Job: a toothed disc that drives the inner edge of a robot's track. One turn must move the track 160 mm.

The track has 8 mm pitch. At each pin a round knuckle reaches 2.45 mm inward from the pin's axis, with a nose of 1.7 mm radius. Teeth may work in a lane that ends 3.2 mm from the track's inner edge.

The disc sits on a 12 mm round hub with a flat 5.2 mm from its axis, which must turn it. Three posts with M3 threads stand on a 10 mm radius, against the disc's outboard face, 2.6 mm from the track's inner edge. The hub's flat looks midway between two of them. The posts carry a second toothed disc, which has one tooth in line with a post and a 3 mm index hole between the two, 18 mm from the axis. Both rows of teeth must line up when students assemble them.

Stall torque is 0.93 N m. Mass matters. 4,000 a year.

160 mm a turn at 8 mm pitch means 20 teeth, with the pins on a radius of 4 / sin 9° = 25.57 mm. The outline is flat work, so the disc is laser cut from 2 mm aluminium 5052-H32 and anodised. That leaves 0.6 mm to the end of the lane.

The gaps between the teeth have 2 mm root rounds, wider than the knuckle's nose, and about 0.1 mm of room under it. The teeth taper from 3.9 mm to rounded tips, 53.6 mm across.

The centre hole copies the hub and its flat with 0.1 mm all round, so it slides on and still turns with the hub.

Twenty teeth don't divide by three posts. A disc fitted one post round would have its teeth a third of a pitch out, so a 3 mm index hole on one spoke shows which way to line it up. Three windows save mass and leave about 4.5 mm of rim under the teeth.

CAD program (FreeCAD, mm):

```python
"""Inner sprocket disc. z points outboard from its inboard face, which lies 0.6 mm outboard of the track's inner edge."""

from math import cos, degrees, hypot, pi, radians, sin
import FreeCAD as App
import Part
from FreeCAD import Vector

PITCH = 8
KNUCKLE_R = 1.75
BELLY = 0.7  # how much further in the knuckle's nose reaches than its 1.75 mm round
TEETH = 20
PITCH_R = PITCH / 2 / sin(pi / TEETH)
TIP_R, ROOT_R = 26.8, PITCH_R - KNUCKLE_R - BELLY - 0.05
TOOTH_BASE, TOOTH_TIP, TOOTH_TIP_ROUND, TOOTH_ROOT_ROUND = 3.9, 1.5, 0.9, 2
DISC_T = 2
WINDOW_R, WINDOW_ANGLE, WINDOW_ROUND = (11, 18.5), 70, 1
SPOKES = 3
INDEX_D = 3
SPROCKET_SCREW_R, SPROCKET_INDEX_R = 10, 18
M3_CLEAR = 3.2
COUPLING_D = 12
COUPLING_FLAT, COUPLING_FIT = 5.2, 0.1  # the flat keys the inner disc
SET_SCREW_ANGLE = 60

Z = Vector(0, 0, 1)


def polar(r, angle):
    return Vector(r * cos(radians(angle)), r * sin(radians(angle)), 0)


def upright_edges(shape):
    """The edges that run through the disc's thickness."""
    return [e for e in shape.Edges if abs(e.CenterOfMass.z - DISC_T / 2) < 0.01]


def disc_openings(screw_r, index_r):
    """Three windows, a screw hole on each spoke, and the index hole on the spoke along x."""
    inner, outer = WINDOW_R
    half = WINDOW_ANGLE / 2
    outline = Part.Wire([
        Part.LineSegment(polar(inner, -half), polar(outer, -half)).toShape(),
        Part.Arc(polar(outer, -half), polar(outer, 0), polar(outer, half)).toShape(),
        Part.LineSegment(polar(outer, half), polar(inner, half)).toShape(),
        Part.Arc(polar(inner, half), polar(inner, 0), polar(inner, -half)).toShape(),
    ])
    window = Part.Face(outline).extrude(Z * DISC_T)
    window = window.makeFillet(WINDOW_ROUND, upright_edges(window))

    openings = []
    for k in range(SPOKES):
        angle = 360 * k / SPOKES
        openings.append(window.rotated(Vector(), Z, angle + 180 / SPOKES))
        openings.append(Part.makeCylinder(M3_CLEAR / 2, DISC_T, polar(screw_r, angle)))
    openings.append(Part.makeCylinder(INDEX_D / 2, DISC_T, Vector(index_r, 0, 0)))
    return openings


def sprocket_blank():
    flank = [(ROOT_R, TOOTH_BASE / 2), (TIP_R, TOOTH_TIP / 2)]
    tooth = [(r, -w) for r, w in flank] + flank[::-1]
    points = [polar(r, 360 * k / TEETH + degrees(w / r)) for k in range(TEETH) for r, w in tooth]
    blank = Part.Face(Part.makePolygon(points + points[:1])).extrude(Z * DISC_T)
    roots = [e for e in upright_edges(blank) if hypot(e.CenterOfMass.x, e.CenterOfMass.y) < ROOT_R + 0.01]
    blank = blank.makeFillet(TOOTH_ROOT_ROUND, roots)
    tips = [e for e in upright_edges(blank) if hypot(e.CenterOfMass.x, e.CenterOfMass.y) > TIP_R - 0.01]
    return blank.makeFillet(TOOTH_TIP_ROUND, tips)


seat = Part.makeCylinder(COUPLING_D / 2 + COUPLING_FIT, DISC_T)
seat = seat.cut(Part.makeBox(COUPLING_D, COUPLING_D, DISC_T, Vector(COUPLING_FLAT + COUPLING_FIT, -COUPLING_D / 2, 0)))
seat = seat.rotated(Vector(), Z, SET_SCREW_ANGLE)

disc = sprocket_blank().cut(disc_openings(SPROCKET_SCREW_R, SPROCKET_INDEX_R) + [seat])

result = disc
Part.show(result)
```
